A slide stainer dries its racks in a small open-topped oven, 52 x 116 mm outside, with air at up to 85 °C. This part is one long side and one end of it; a second piece closes the other two. Heights are from the shelf below. It stands on a 1.5 mm floor plate with drain slots, passes a deck window of 54 x 118 mm, and ends level with the baths beside it, at 105 mm.

The rack's ear, 2.3 mm thick, rests in the end at 97 mm. The 30 slides stand in a row 88 mm long, and the rack's side is open from 18 to 43 mm. Outside the long side an air box covers 87 mm of its length, from 18 to 66 mm up. A 29 mm jet blows into that box 42 mm up, straight at this wall. The air should reach all the slides, about 6 m³/h of it. Spilt liquid must not reach the jet's nozzle, nor may a finger. One per machine, 150 a year.

One bend gives both sides from a single blank, and every opening can be cut while it is flat. I use 1.52 mm stainless, laser cut, folded and painted black after welding. The end stops one sheet short of the full width, where the other half's long side meets it.

Air gets in through 14 upright slots, 4 x 9 mm at 6 mm pitch. The row is 82 mm long, so it feeds nearly the whole rack and stays inside the air box. The slots run from 18 to 27 mm up, where the rack's side is open, and the air rises between the slides. Together they open about 456 mm², so 6 m³/h passes at 3.7 m/s.

The wall stays blind in front of the jet, which breaks on it and spreads. The nozzle's bore begins 27.6 mm up, just above the slots: liquid that gets through them runs back, and the floor's drains have to keep a spill from standing that high. A 4 mm slot keeps fingers out. The end has a notch, 16 mm narrowing to 9 mm, that seats the ear at 97 mm.

The model, in OpenSCAD:

```openscad
// Oven heater wall.

$fn = 96;

SKIN = 1.52;
SHELF_Z = 95;
VESSEL_H = 105;
NOTCH_TOP = 16;
NOTCH_FLOOR = 9;
NOTCH_DEPTH = 8;
OVEN_W = 52;
OVEN_L = 116;
// a row along the whole rack, below the nozzle's lip
AIR_SLOTS = 14;
AIR_SLOT_PITCH = 6;
AIR_SLOT_L = 9;
PLENUM_Z = [113, 161];

heated = true;

w = OVEN_W / 2;
l = OVEN_L / 2;
eps = 0.01;

// The area inside a bend of radius r, running past the sheet's two ends by over.
module inside_bend(r, over = 0) {
    x = w - 2 * SKIN;
    y = l - 2 * SKIN;
    x_end = SKIN - w - over;
    y_end = -l - over;
    hull() {
        translate([x, y]) circle(r);
        polygon([[x_end, y_end], [x + r, y_end], [x_end, y + r]]);
    }
}

// The section of folded sheet, with an inside radius of SKIN.
module bent() {
    difference() {
        inside_bend(2 * SKIN);
        inside_bend(SKIN, over = 1);
    }
}

// Slots 4 wide in a row about the origin.
module vents(columns, pitch, length) {
    for (i = [0 : columns - 1])
        translate([pitch * (i - (columns - 1) / 2), 0])
            hull()
                for (side = [-1, 1])
                    translate([0, side * (length / 2 - 2)]) circle(2);
}

// The flanks run on above the top, so that only the floor's corners are rounded.
module notch(top) {
    reach = NOTCH_TOP - NOTCH_FLOOR / 2;
    offset(r = 2) offset(delta = -2)
        polygon([
            [-reach, top + NOTCH_DEPTH],
            [-NOTCH_FLOOR / 2, top - NOTCH_DEPTH],
            [NOTCH_FLOOR / 2, top - NOTCH_DEPTH],
            [reach, top + NOTCH_DEPTH]
        ]);
}

difference() {
    translate([0, 0, SKIN])
        linear_extrude(VESSEL_H - SKIN) bent();

    translate([0, l + eps, 0]) rotate([90, 0, 0])
        linear_extrude(SKIN + 2 * eps) notch(VESSEL_H);

    // the air enters at the foot of every slide and rises between them; no finger passes
    if (heated)
        translate([w, 0, PLENUM_Z[0] + AIR_SLOT_L / 2 - SHELF_Z])
            rotate([90, 0, 90])
                linear_extrude(8, center = true)
                    vents(AIR_SLOTS, AIR_SLOT_PITCH, AIR_SLOT_L);
}
```
